- Left half of a robot's forearm, housing the elbow and wrist drives and a circuit board; 40 a year.
- Datum: elbow axis on the joint plane with the right half; x to the wrist, y up, z outwards. Wrist axis: x 523.
- Each axis: bearing 47 × 12 at z 9 to 21, seal 35 × 4 outside it; worm wheel 73 across, 16 wide. Link rings turn past at z 26.5.
- Worms lie on y 45. Bearing blocks 36 × 33 sit 23 to 34 either side of each axis. Motors 32 across, 100 (elbow) and 75 long, start 70 from their axes, towards the middle.
- Board 130 × 32, centred at x 269, y 45; it must come out leftwards with the case shut.
- Right half: 3 mm dowels at (46, 28) and (477, 28).
- On top, at z 9.5: M12 socket x 359, M5 vent x 312, M4 clip x 245. At z 4: M3 screws of a cover strip x 281 and 331, M3 grease holes to the worms x 18 and 500.
- On the outer face: M4 cable clip at (54, 46); hatch 215 × 42 with a gasket, x 134 to 349, over the board's way out. Its M3 screws hold in this half at (140, 28.5) and (140, 61.5), and in the right half at (343, 28.5) and (343, 61.5).
- Load: 25 N held 273 beyond the wrist; elbow torque 79 N m. IP65.

Two gear trains must stay in line over 523 mm, so the case is milled from solid 6061. Gear rooms, board bay and bearing seats are all cut from the joint side in one set-up, which fixes both axes and both worm lines to each other.

The beam is 44 mm deep, centred on the worms, and 19 mm thick in this half. That leaves 2.5 mm outside the motors and blocks. Only round bosses of 62 mm at the two axes rise to 26 mm, to hold bearing and seal; they clear the link rings by 0.5 mm.

A window of 145 × 32.4 mm lets the board out. The spare length lets it slide back past the round corners. Strips remain above and below to carry bending: 5.8 mm high in the outer 7.5 mm of the thickness, but only 4 mm beside the board bay.

Ten screw heads are sunk in this half, and two longer screws pass through it. Both dowel holes are round here. The roof is 4 mm over the bay and takes the threads for socket, vent and clip.

CAD program (CadQuery, mm):

```python
"""Left forearm case. It is drawn with z outwards and mirrored at the end: in the result the joint plane is z = 0 and outwards is -z."""

import math
import cadquery as cq

ARM_BOARD = (130, 32)
ARM_WORM = dict(module=2, teeth=34, face=16, outside=73, worm_d=22, block=(18, 16.5))
WORM_Y = (ARM_WORM["worm_d"] + ARM_WORM["module"] * ARM_WORM["teeth"]) / 2
JOINT_BEARING = (25, 47, 12)
JOINT_SEAL = (28, 35, 4)
BLOCK_X = (23, 34)
MOTOR_PLATE_X = (61, 70)
BLOCK_R = 4.2
HUB_HALF = 9
CASE_HALF = 26
CASE_DOWEL_D, CASE_DOWEL_DEEP = 3, 6
MOTOR_32 = (32, 100)
MOTOR_WRIST = (32, 75)
FOREARM = 523
FOREARM_DEEP = 44
FOREARM_HALF = 19
ELBOW_R, WRIST_R, SEAL_BOSS_D = 46, 51, 62
FOREARM_SCREWS = [(-40.5, 22), (-21, -36.3), (36.3, -21), (47, 61), (182, 28.5), (182, 61.5), (343, 28.5), (343, 61.5),
                  (FOREARM - 47, 61), (FOREARM - 38.3, -22), (FOREARM + 22, -38.3), (FOREARM + 42, 18)]
FOREARM_DOWELS = [(46, 28), (FOREARM - 46, 28)]
FOREARM_BOARD_Z = 11.5
FOREARM_WINDOW = (190, 335)
FOREARM_HATCH_SCREWS = [(140, 28.5), (140, 61.5), *FOREARM_SCREWS[6:8]]  # the front pair also joins the halves
FOREARM_CLIP = (54, 46)
FOREARM_SOCKET, FOREARM_VENT, FOREARM_TOP_CLIP, ROOF_Z = 359, 312, 245, FOREARM_HALF / 2
STRIP_SCREWS = (281, 331)
GREASE_SCREWS = (18, 500)
ROOF_SCREW_Z = 4
PITCH = {3: 0.5, 4: 0.7}
CLEAR = {3: 3.4}


def oblong(x0, x1, y0, y1, z0, z1, r=0):
    """A block between these limits, its upright edges rounded."""
    block = cq.Workplane("XY").box(x1 - x0, y1 - y0, z1 - z0, centered=False)
    if r:
        block = block.edges("|Z").fillet(r)
    return block.translate((x0, y0, z0))


def polar(r, degrees, about=(0, 0)):
    return about[0] + r * math.cos(math.radians(degrees)), about[1] + r * math.sin(math.radians(degrees))


def tap(part, points, m, deep):
    """A blind thread, drilled two pitches deeper."""
    return part.pushPoints(points).cboreHole(m - PITCH[m], m, deep, deep + 2 * PITCH[m])


def gear_room(motor):
    """What wheel, worm, blocks, coupling and motor take up in a case."""
    r, end = motor[0] / 2, MOTOR_PLATE_X[1] + motor[1] + 4
    worm = ARM_WORM["worm_d"] / 2 + ARM_WORM["module"] + 1
    wheel = ARM_WORM["face"] / 2 + 1
    block = ARM_WORM["block"]
    rooms = [(-BLOCK_X[0] - 5, BLOCK_X[0] + 5, worm, worm), (BLOCK_X[0] - 0.05, BLOCK_X[1], *block), (-BLOCK_X[1], 0.05 - BLOCK_X[0], *block),
             (BLOCK_X[1] - 6, MOTOR_PLATE_X[0] + 6, 11.5, 11.5), (MOTOR_PLATE_X[0], MOTOR_PLATE_X[1] + 0.1, r + 2, r + 0.5),
             (MOTOR_PLATE_X[0] + 1, end, r + 0.5, 0.75 * r), (MOTOR_PLATE_X[0] + 1, end, 0.7 * r, r + 0.5)]
    room = cq.Workplane("XY").circle(ARM_WORM["outside"] / 2 + 1).extrude(wheel, both=True)
    room = room.union(oblong(*rooms[0][:2], WORM_Y - block[0], WORM_Y, -wheel, wheel))  # open between the wheel and both blocks
    for x0, x1, half, deep in rooms:
        room = room.union(oblong(x0, x1, WORM_Y - half, WORM_Y + half, -deep, deep, BLOCK_R))
    return room


def shaft_way():
    """Bearing seat from the inside and seal seat from the outside of a case half."""
    bearing_r, seal_r, lead = JOINT_BEARING[1] / 2, JOINT_SEAL[1] / 2, 0.5
    shoulder, seal_floor = HUB_HALF + JOINT_BEARING[2], CASE_HALF - JOINT_SEAL[2]
    return (
        cq.Workplane("XZ")
        .polyline([(0, HUB_HALF), (bearing_r + lead, HUB_HALF), (bearing_r, HUB_HALF + lead), (bearing_r, shoulder),
                   (33 / 2, shoulder), (33 / 2, seal_floor), (seal_r, seal_floor), (seal_r, CASE_HALF - lead),
                   (seal_r + lead, CASE_HALF), (0, CASE_HALF)])
        .close()
        .revolve(360, (0, 0, 0), (0, 1, 0))
    )


low, top = WORM_Y - FOREARM_DEEP / 2, WORM_Y + FOREARM_DEEP / 2
elbow_corner = (math.sqrt(ELBOW_R**2 - low**2), low)
wrist_corner = (FOREARM - math.sqrt(WRIST_R**2 - low**2), low)
front_corner = (FOREARM + (WRIST_R - top * math.sin(math.radians(12))) / math.cos(math.radians(12)), top)
back_corner = (-ELBOW_R, top)

case = (
    cq.Workplane("XY")
    .moveTo(-ELBOW_R, 0)
    .threePointArc((0, -ELBOW_R), elbow_corner)
    .lineTo(*wrist_corner)
    .threePointArc((FOREARM, -WRIST_R), polar(WRIST_R, 12, (FOREARM, 0)))
    .lineTo(*front_corner)
    .lineTo(*back_corner)
    .close()
    .extrude(FOREARM_HALF)
)
for corner, r in [(elbow_corner, 7), (wrist_corner, 7), (front_corner, 10), (back_corner, 22)]:
    case = case.edges(cq.selectors.NearestToPointSelector((*corner, FOREARM_HALF / 2))).fillet(r)
case = case.faces(">Z").edges().chamfer(1)

bosses = (
    cq.Workplane("XY", origin=(0, 0, FOREARM_HALF))
    .pushPoints([(0, 0), (FOREARM, 0)])
    .circle(SEAL_BOSS_D / 2)
    .extrude(CASE_HALF - FOREARM_HALF)
)
case = case.union(bosses)

case = case.cut(gear_room(MOTOR_32))
case = case.cut(gear_room(MOTOR_WRIST).rotate((0, 0, 0), (0, 1, 0), 180).translate((FOREARM, 0, 0)))

# board bay
bay = oblong(160, FOREARM - 135, low + 4, top - 4, 0, FOREARM_BOARD_Z)
for x, y in FOREARM_SCREWS[4:8]:
    bay = bay.cut(oblong(x - 5, x + 5, y - 5.5, y + 5.5, 0, FOREARM_BOARD_Z))
case = case.cut(bay.edges("|Z").fillet(3.2))

case = case.cut(shaft_way()).cut(shaft_way().translate((FOREARM, 0, 0)))
case = case.cut(cq.Workplane("XY").pushPoints(FOREARM_DOWELS).circle(CASE_DOWEL_D / 2).extrude(CASE_DOWEL_DEEP))

# the board comes out here
window_half = ARM_BOARD[1] / 2 + 0.2
case = case.cut(oblong(*FOREARM_WINDOW, WORM_Y - window_half, WORM_Y + window_half, 0, FOREARM_HALF, 3.2))
case = case.cut(oblong(FOREARM_SOCKET - 10.5, FOREARM_SOCKET + 10.5, WORM_Y, top - 4, 0, 16.5, BLOCK_R))

# screws from the outside
case_screws = [at for at in FOREARM_SCREWS if at not in FOREARM_HATCH_SCREWS]
case = case.copyWorkplane(cq.Workplane("XY", origin=(0, 0, FOREARM_HALF)))
case = case.pushPoints(case_screws).cboreHole(CLEAR[3], 6.2, FOREARM_HALF - 13.5, FOREARM_HALF)
case = tap(case, FOREARM_HATCH_SCREWS[:2], 3, 4.8)
case = case.pushPoints(FOREARM_HATCH_SCREWS[2:]).hole(CLEAR[3], FOREARM_HALF)
case = tap(case, [FOREARM_CLIP], 4, 5.1)

# holes in the roof
case = case.copyWorkplane(cq.Workplane("ZX", origin=(0, top, 0)))
case = case.pushPoints([(ROOF_Z, FOREARM_SOCKET)]).hole(12, 6)  # M12 x 1 socket
case = case.pushPoints([(ROOF_Z, FOREARM_VENT)]).hole(5, 6)
case = case.pushPoints([(ROOF_Z, FOREARM_TOP_CLIP)]).hole(4, 6)
case = case.pushPoints([(ROOF_SCREW_Z, x) for x in STRIP_SCREWS + GREASE_SCREWS]).hole(3, 9)

result = case.mirror("XY")
```
